- Gives a cable gland a sealed seat on the side of a round robot forearm.
- The forearm is a tube, 50 mm outside, with 3 mm walls. Datum: the axis of a 12 mm cable hole in its side.
- M3 threads in the tube lie 12.5 mm to each side of that hole, along the tube.
- The gland has an M12 x 1.5 thread, 7 mm long, and a 15 mm hexagon. The O-ring in its shoulder needs a flat face.
- A clamp ring round the tube begins 17 mm from the datum, on the elbow side.
- The cable is up to 7 mm thick and is only tugged lightly.
- Rain and hosed-off mud must stay out of the tube.
- 100 a year.

A gland cannot seal on a curved wall, and 3 mm of tube is short for its thread. A small block solves both: flat outside, hollowed to the tube's 50 mm diameter inside.

It is milled from 6061 with the block on end, so that one outline gives hollow, flat and rounded edges together. Sealant goes between it and the tube.

The flat lies 33 mm from the tube's axis. That leaves 8 mm of metal over the crown for the 7 mm thread. The block is 32 mm long and ends 1 mm short of the clamp ring. It is 22 mm wide, and its flat, 18 mm between the rounded edges, just takes the hexagon. Two 3.4 mm holes take the M3 screws; washers of 7 mm there just clear the hexagon's corners.

CAD program (CadQuery, mm):

```python
"""Gland saddle. Its origin lies on the forearm's axis, which is x."""

import cadquery as cq

CLEAR = {2: 2.4, 3: 3.4, 4: 4.5, 5: 5.5, 6: 6.6, 8: 9}
FORE_D = 50
SADDLE = (32, 22)
SADDLE_Z = (23, 33)
SADDLE_SCREWS = (-12.5, 12.5)


low, top = SADDLE_Z
forearm = cq.Workplane("YZ").circle(FORE_D / 2).extrude(SADDLE[0], both=True)
saddle = (
    cq.Workplane("XY", origin=(0, 0, low))
    .rect(*SADDLE)
    .extrude(top - low)
    .edges("|X and >Z")
    .fillet(2)
    .cut(forearm)
    .faces(">Z")
    .workplane(origin=(0, 0, top))
    .hole(12)  # M12 x 1.5 gland
    .pushPoints([(u, 0) for u in SADDLE_SCREWS])
    .hole(CLEAR[3])
)

result = saddle
```
